The plate carries a generator's outlets and controls, and is part of its earth path. Positions are (x,z), mm, from the machine's centre line and the ground.

It closes a box mouth, x −128 to 134, z 166 to 323, on 4.8 screws at (±132,332), (0,332), (±138,191), (0,159).

TT-30R, 43 across: (−93,251); M4 at (−112,270), (−74,270), (−93,214). Duplex 5-20R: (−29,246), faces 33.5 with flats 28.5 apart, pitch 38.9; M4 at (−29,246), (−29,199). Breakers, 11: (−27,313), (10,264), (33,264). Parallel sockets, 12: (11,235), (36,235). Lamps, 7: (61,235.5), (73,235.5), (85,235.5); 5: (115,240), (127,240). Reset, 19: (−62,313). Rocker, 19.2 x 13: (−101,313). USB, 16 x 15: (39,304). Display, 70 x 40: (61,188). Selector knob, its hub 12.9 where it reaches through the plate, on an 8 spindle: (103,295). Earth stud, M6: (−19,183). Cover studs, 3: (−93,287), (−29,292), (23.5,304), (−1.3,242.7), (23.7,242.7).

Snap-in units grip 1.2 mm, but the 7 mm lamps 2.7 mm, since a 1.5 mm bezel lies between their heads and the plate. Outdoors; 50,000 a year.

Since the plate must conduct to earth, it is steel: DC01, 1 mm thick. Powder coat protects it outdoors, and a serrated nut bites through it at the earth point. The coat adds about 0.07 mm a face, so the plate comes to 1.14 mm, and the snap-in units, which grip 1.2 mm, can close behind it. With the bezel it comes to 2.64 mm, and the 7 mm lamps grip 2.7 mm. A 1.2 mm sheet would come to 1.34 mm, 0.14 mm too thick for them all. The price is stiffness: when a plug is pushed in, the plate bends 1.7 times as far as 1.2 mm would. The coat also narrows each opening by 0.14 mm, which would leave a hole with 0.2 mm of play only 0.06 mm. The die therefore cuts every opening 0.15 mm larger across than the sizes and play given below, which are those left once the plate is coated.

At 50,000 a year a compound die pays. It cuts the outline and all 35 openings in one stroke, so their positions do not drift between stations.

The outline is 294 x 193 mm, with the lower corners cut off between the outer and the bottom screws. Round units get 0.2 to 0.6 mm of play on their diameter, and the duplex faces 0.3 mm all round. The 3 mm stud holes have none, because the studs are soft and snap in. Panel screws have 5.5 mm holes and the hub of the selector's knob a 15 mm one, to take up misalignment; the hub has 1 mm a side.

The tightest place is the web between the duplex faces. As cut, before the coat, it is 9.65 mm wide with a 4.65 mm screw hole, which leaves 2.5 mm a side, two and a half thicknesses. Window corners have a 0.6 mm radius.

CAD program (CadQuery, mm):

```python
"""Control plate, laid flat: y is the height above the ground, and the face with the controls is on z = 0."""

import math

import cadquery as cq

PANEL_T = 1.0  # 1.14 once coated, for snap-in units that grip 1.2
COAT = 0.15  # every opening is cut this much larger across, for the powder coat on its sides
PANEL = [(-147, 342, 5), (-147, 188, 8), (-110, 149, 8), (110, 149, 8), (147, 188, 8), (147, 342, 5)]
PANEL_SCREWS = [(-132, 332), (0, 332), (132, 332), (-138, 191), (0, 159), (138, 191)]
KNOB = (103, 295)
ECO, RESET, USB, EARTH, DISPLAY = (-101, 313), (-62, 313), (39, 304), (-19, 183), (61, 188)
BREAKERS, PARALLEL = [(-27, 313), (10, 264), (33, 264)], [(11, 235), (36, 235)]
LAMPS, CO_LAMPS = [(61 + 12 * k, 235.5) for k in range(3)], [(115, 240), (127, 240)]
RV, RV_D = (-93, 251), 43  # NEMA TT-30R
DUPLEX, DUPLEX_PITCH, DUPLEX_D, DUPLEX_FLATS = (-29, 246), 38.9, 33.5, 28.5  # NEMA 5-20R
ECO_CUT, USB_CUT, DISPLAY_CUT, RESET_D, BREAKER_D, PARALLEL_D, LAMP_D, CO_D = (19.2, 13), (16, 15), (70, 40), 19, 11, 12, 7, 5
COVERS = {"RV": (66, 64, 9, 9, 32, 11), "duplex": (46, 84, 9, 7, 20, 11), "USB": (21, 23, 5, 2.5, 8, 6)}
STUD_D, STUD_OUT = 3, 4
EYES = {kind: (0, -COVERS[kind][1] / 2 - 5) for kind in ("RV", "duplex")}  # a pull tab closes over its receptacle's lower screw
RV_SCREWS, DUPLEX_SCREWS = [EYES["RV"], (-19, 19), (19, 19)], [EYES["duplex"], (0, 0)]
SOCKET_SCREWS = [(x + u, z + v) for (x, z), screws in ((RV, RV_SCREWS), (DUPLEX, DUPLEX_SCREWS)) for u, v in screws]


def cover_stud(kind):
    """Distance from a cover's centre to its stud."""
    return COVERS[kind][1] / 2 + STUD_OUT


CAP_STUD, CAP_TURN = -14.5, math.radians(-32)
COVER_STUDS = [
    (RV[0], RV[1] + cover_stud("RV")),
    (DUPLEX[0], DUPLEX[1] + cover_stud("duplex")),
    (USB[0] - cover_stud("USB"), USB[1]),  # the USB cover lies on its side
]
CAP_STUDS = [(x + CAP_STUD * math.cos(CAP_TURN), y + CAP_STUD * math.sin(CAP_TURN)) for x, y in PARALLEL]
PLATE_HOLES = [
    (PANEL_SCREWS, 5.5),
    (BREAKERS, BREAKER_D + 0.3),
    (PARALLEL, PARALLEL_D + 0.2),
    (LAMPS, LAMP_D + 0.2),
    (CO_LAMPS, CO_D + 0.2),
    (SOCKET_SCREWS, 4.5),
    ([RV], RV_D + 0.6),
    ([RESET], RESET_D + 0.2),
    ([KNOB], 15),
    ([EARTH], 6.6),
    (COVER_STUDS + CAP_STUDS, STUD_D),
]
PLATE_WINDOWS, WINDOW_R, DUPLEX_PLAY = [(ECO, ECO_CUT), (USB, USB_CUT), (DISPLAY, DISPLAY_CUT)], 0.6, 0.3


def duplex_faces(play):
    """The two flatted receptacle faces, as a cutter through the plate."""
    places = cq.Workplane("XY", origin=(DUPLEX[0], DUPLEX[1], 0)).rarray(1, DUPLEX_PITCH, 1, 2)
    flats = places.rect(40, DUPLEX_FLATS + 2 * play).extrude(-PANEL_T)
    return places.circle(DUPLEX_D / 2 + play).extrude(-PANEL_T).intersect(flats)


plate = cq.Workplane("XY").polyline([(x, y) for x, y, _ in PANEL]).close().extrude(-PANEL_T)
for x, y, r in PANEL:
    plate = plate.edges(cq.selectors.NearestToPointSelector((x, y, -PANEL_T / 2))).fillet(r)

for places, d in PLATE_HOLES:
    plate = plate.pushPoints(places).hole(d + COAT)

for (x, y), (w, h) in PLATE_WINDOWS:
    window = cq.Workplane("XY", origin=(x, y, 0)).rect(w + COAT, h + COAT).extrude(-PANEL_T).edges("|Z").fillet(WINDOW_R)
    plate = plate.cut(window)

result = plate.cut(duplex_faces(DUPLEX_PLAY + COAT / 2))
```
